The rear casters of a 50 t cart hang on a beam that rocks 2° each way on a lengthwise pin of 99.6 mm diameter. Design the support that holds one end of this pin in the frame. The pin's axis lies 303 mm below the deck's underside. Behind the support stands an upright frame plate with a 106 mm hole for the pin; in front of it a bronze bush flange of 150 mm diameter may rub. Two ribs, 25 mm thick and 120 mm to either side of the axis, come from the other support and meet its front face from the deck down to 220 mm below it. The pin pushes up with 215 kN, and the casters push or pull along the cart with 32 kN in all. Both supports must line up after welding. The yearly need is 60.

The load goes straight up from the pin into the deck, so the block is a plate that widens upward: 240 mm across just below the pin, 400 mm at the deck. Where the ribs end, 83 mm above the axis, it is still 300 mm wide and backs them fully.

S355 plate 45 mm thick gives the pin a seat with 215,000/(45 × 99.6) = 48 MPa of bearing pressure and a full face for the bush flange. Below the 100 mm bore 60 mm of steel remain.

At this thickness the outline is flame cut. The bore is machined while the block is loose, because a small mill can hold it then and couldn't reach it in the frame. Four 8.5 mm holes take the screws that clamp it. The two blocks are welded in on a common mandrel, and the pin's 0.4 mm of play accepts about half a degree of distortion.

The model, in CadQuery:

```python
"""Pivot block. It is bored loose; the pair is welded in on a mandrel, and the pin's play takes up half a degree of distortion."""

import cadquery as cq

DECK_Z = 740
PLATE_T = 12
UNDER_Z = DECK_Z - PLATE_T
PIVOT_Z = 425
PIVOT_D = 100
BLOCK_T = 45
SIDES = (-1, 1)


def corners(span, at=(0, 0)):
    return [(at[0] + i * span[0] / 2, at[1] + j * span[1] / 2) for i in SIDES for j in SIDES]


BLOCK_SPOTS = corners((170, 200), (0, 80))  # for the screws that hold it on the mill
CLAMP_D = 8.5

result = (
    cq.Workplane("XY")
    .polyline([(-60, -110), (60, -110), (120, -50), (200, UNDER_Z - PIVOT_Z), (-200, UNDER_Z - PIVOT_Z), (-120, -50)])
    .close()
    .pushPoints([(0, 0)])
    .circle(PIVOT_D / 2)
    .pushPoints(BLOCK_SPOTS)
    .circle(CLAMP_D / 2)
    .extrude(BLOCK_T)
)
```
